Please design the nut that sets the preload of a lathe spindle's two taper roller bearings. It screws on the spindle's M40x1.5 thread and pushes the belt pulley, and through it the rear bearing's inner ring, towards the chuck.

Take the pulley's outer face as zero. The thread runs from 1 to 23 mm out, and the inside of the belt cover is at 30 mm. The fitter sets the preload by feel with a hook spanner, so the nut must lock at whatever angle he leaves it, and must come loose again for service without a damaged thread. Our locking set is an M5x6 set screw over a brass pad 2 mm thick.

Besides the preload, it holds up to 450 N when a cut feeds towards the tailstock. It turns at up to 2,500 rpm next to the belt, so nothing may stand out of its rim. Yearly need: 1,500.

Preload can end at any angle, which rules out a tab washer with fixed notches. The nut is locked from the side instead: a radial M5 hole takes the set screw, which presses the brass pad on the spindle's thread without marking it.

That lock sets the outside diameter. Screw and pad together are 8 mm long. At 58 mm the nut has a wall of 9 mm, so the screw ends 1 mm below the rim.

Four slots, 5 mm wide and 3 mm deep, take the hook spanner. They are turned 45° from the lock hole, so the two never meet. With a 1.5 mm pitch, one degree moves the nut about 0.004 mm, fine enough to set bearings by feel.

The nut is 12 mm long and engages 11 mm of thread, about seven turns, which is ample for 450 N and the preload. It is turned from C45 bar, and the slots and the lock hole follow. The finish is blackened.

The part in OpenSCAD (millimetres):

```openscad
// Spindle nut. z runs along the spindle towards the chuck, from the headstock's face on the chuck's side.
// The pulley's outer face, the brief's zero, is at z = PULLEY_END = -212; the nut reaches out from there to -224.

$fn = 96;

eps = 0.01;

EDGE = 1;
SHOULDER = 0.3;
SLOTTED_NUT_L = 12;
SPINDLE_SEAT = 40;
PULLEY_X = -184;
PULLEY_STEP = 14;
PULLEY_END = PULLEY_X - 2 * PULLEY_STEP;
SPINDLE_NUT_D = 58;
NUT_LOCK = [SPINDLE_SEAT / 2 + 8, 0, SLOTTED_NUT_L / 2];

SLOT_W = 5;
SLOT_DEPTH = 3;
SLOT_R = 1.6;
LOCK_D = 5;
LOCK_DEPTH = 12;

// A sleeve from z = 0; edge chamfers its ends, shoulder its bore.
module sleeve(d, l, bore, edge, shoulder) {
    rotate_extrude()
        polygon([
            [d / 2 - edge, 0],
            [d / 2, edge],
            [d / 2, l - edge],
            [d / 2 - edge, l],
            [bore / 2 + shoulder, l],
            [bore / 2, l - shoulder],
            [bore / 2, shoulder],
            [bore / 2 + shoulder, 0]
        ]);
}

module hook_slot(d) {
    hull() {
        for (side = [-1, 1])
            translate([d / 2 - SLOT_DEPTH + SLOT_R, side * (SLOT_W / 2 - SLOT_R)])
                circle(SLOT_R);
        translate([d / 2, -SLOT_W / 2])
            square([2, SLOT_W]);
    }
}

// A nut for a hook spanner, locked by a set screw over a brass pad.
module slotted_nut(thread, d, lock) {
    difference() {
        sleeve(d, SLOTTED_NUT_L, thread, EDGE, SHOULDER);

        for (k = [0:3])
            rotate([0, 0, 45 + 90 * k])
                translate([0, 0, -eps])
                    linear_extrude(SLOTTED_NUT_L + 2 * eps)
                        hook_slot(d);

        translate(lock + [2, 0, 0])
            rotate([0, -90, 0])
                cylinder(d = LOCK_D, h = LOCK_DEPTH);
    }
}

translate([0, 0, PULLEY_END - SLOTTED_NUT_L])
    slotted_nut(SPINDLE_SEAT, SPINDLE_NUT_D, NUT_LOCK);
```
